Small clamping piece, 2,400 a year. A sensor target sits in a 9 mm wide channel in a steel jaw and must lock at any point along it. This part does the locking when a screw pulls it against the target.

Use the target's outer end and the channel's centreline as datums. The M2 screw runs parallel to the channel, 1.7 mm to one side of the centreline and 2.8 mm above the floor; its tip reaches 7 mm behind the outer end. The target's mating face slopes 35° off square. It crosses the screw's axis 4 mm behind the outer end and comes nearer to that end towards the wall on the screw's side.

The target overhangs this part at 5.3 mm above the floor. The channel's closed end has 1.6 mm corner radii, and the target may be pushed in until they stop it. Tightening torque is 0.2 N m, with grease on the slope.

The piece has to be a nut and a wedge at once. It is milled from free-cutting steel bar, 11SMnPb30, then drilled, tapped and zinc plated.

Its front follows the target's 35° slope. As the screw pulls, it slides along that slope to the wall on the screw's side and presses the target against the other wall. The flat side along the wall also stops it from turning with the screw.

It is 5.2 mm wide, which puts metal on both sides of the thread. The back is 7 mm behind the target's outer end, level with the screw's tip. On the screw's axis that gives 3 mm of M2 thread, or 7.5 pitches. The height of 4.8 mm leaves 0.5 mm under the overhang, so it can't jam there.

The back corner at the wall is chamfered 1 mm, so the channel's end radius stops it only 0.6 mm short of the end. The sharp tip of the wedge is rounded to 0.3 mm.

The part in CadQuery (millimetres):

```python
"""Cam nut."""

from math import radians, tan
import cadquery as cq

EDGE = 0.3  # edge break
CHANNEL_W = 9
CAM_H = 4.8
CAM_M = 2
CAM_SCREW_Y = -1.7
CAM_SCREW_H = 2.8
CAM_L = 7
CAM_CORNER = 1
CAM_SLOPE = 35
CAM_SLOPE_AT = 4
CAM_NUT_W = 5.2


def cam_slope(y):
    """The point of the slope at y; x counts from the target's outer end, y from the middle of the channel."""
    return -CAM_SLOPE_AT - (y - CAM_SCREW_Y) * tan(radians(CAM_SLOPE)), y


wall = -CHANNEL_W / 2
nut = (
    cq.Workplane("XY")
    .polyline([
        (-CAM_L, wall + CAM_CORNER),
        (CAM_CORNER - CAM_L, wall),
        cam_slope(wall),
        cam_slope(wall + CAM_NUT_W),
        (-CAM_L, wall + CAM_NUT_W),
    ])
    .close()
    .extrude(CAM_H)
    .edges("|Z").edges(">X").fillet(EDGE)
)
screw_hole = (
    cq.Workplane("YZ", origin=(0, CAM_SCREW_Y, CAM_SCREW_H))
    .circle(CAM_M / 2)
    .extrude(-CAM_L)
)

result = nut.cut(screw_hole)
```
